Under a 45 kg kiosk, each wheel needs a mount that spaces it down from the floor plate, so that a shoe can get at the brake pedal. With the datum at the centre of the castor's top face, the castor has a 60 × 60 mm plate for M6 screws from below on 48 × 48 mm; the floor plate's underside is 45 mm higher, is 3 mm thick, and has slots of 30.2 × 3.2 mm, long side across, at 40.5 mm in front and behind. The skirt stands 45 mm away on the outer side. Loads are 225 N upward, and as much fore and aft at the wheel's axle, 45 mm below the datum, when it strikes a threshold; a site must also be able to tether the kiosk here with an M8 bolt. Indoor use, 4,800 a year.

I need a 45 mm spacer with a flat floor for the castor and two edges for the slots: a folded channel, 68 mm wide and 84 mm long, in 3 mm S235. A welded box would be stiffer, but it would close off the nuts.

The fore-and-aft blow bends the legs. Each takes half, 112 N over 45 mm, so 5,060 N mm. On the 30 mm tab, the narrowest section, that is 5,060/45 = 112 MPa, against 235. The legs would share it better as a frame, so this is on the safe side.

The tabs rise 3 mm, flush with the top of the floor plate, and are welded there. The shoulders beside them set the height. Four 8.7 mm holes take clinched M6 nuts, since a loose nut would be awkward to hold in there once the kiosk is built. Each leg has a 9 mm hole, 26 mm up, for the tether bolt.

The model, in CadQuery:

```python
"""Castor stool. A channel under the base plate, with a tab on each leg."""

import cadquery as cq

TAB_L = 30
CLINCH = {3: (4.2, 6.3, 1.5), 4: (5.4, 7.9, 2), 6: (8.7, 11, 4)}  # self-clinching nuts: shank, body, height
BASE_T = 3
CASTOR_PITCH = 48
STOOL = (68, 84, 45)  # lifts the base plate 60 clear of the pedals
TETHER_HOLE, TETHER_Z = 9, 26  # in each leg of a stool, for the M8 bolt of a site's floor tether
UP = (True, True, False)


wide, half, high = STOOL[0], STOOL[1] / 2, STOOL[2]

inside = (
    cq.Workplane("XY", origin=(0, 0, BASE_T))
    .box(wide, STOOL[1] - 2 * BASE_T, high, centered=UP)
    .edges("|X and <Z")
    .fillet(BASE_T)
)
shoulders = (
    cq.Workplane("XY", origin=(0, 0, high))
    .pushPoints([(-(TAB_L + wide) / 2, 0), ((TAB_L + wide) / 2, 0)])
    .box(wide, STOOL[1], BASE_T, centered=UP)
)
castor_holes = (
    cq.Workplane("XY")
    .rarray(CASTOR_PITCH, CASTOR_PITCH, 2, 2)
    .circle(CLINCH[6][0] / 2)
    .extrude(BASE_T)
)
tether_holes = (
    cq.Workplane("XZ")
    .center(0, TETHER_Z)
    .circle(TETHER_HOLE / 2)
    .extrude(half, both=True)
)

stool = (
    cq.Workplane("XY")
    .box(wide, STOOL[1], high + BASE_T, centered=UP)
    .edges("|X and <Z")
    .fillet(2 * BASE_T)
    .cut(inside)
    .cut(shoulders)
    .cut(castor_holes)
    .cut(tether_holes)
)

result = stool
```
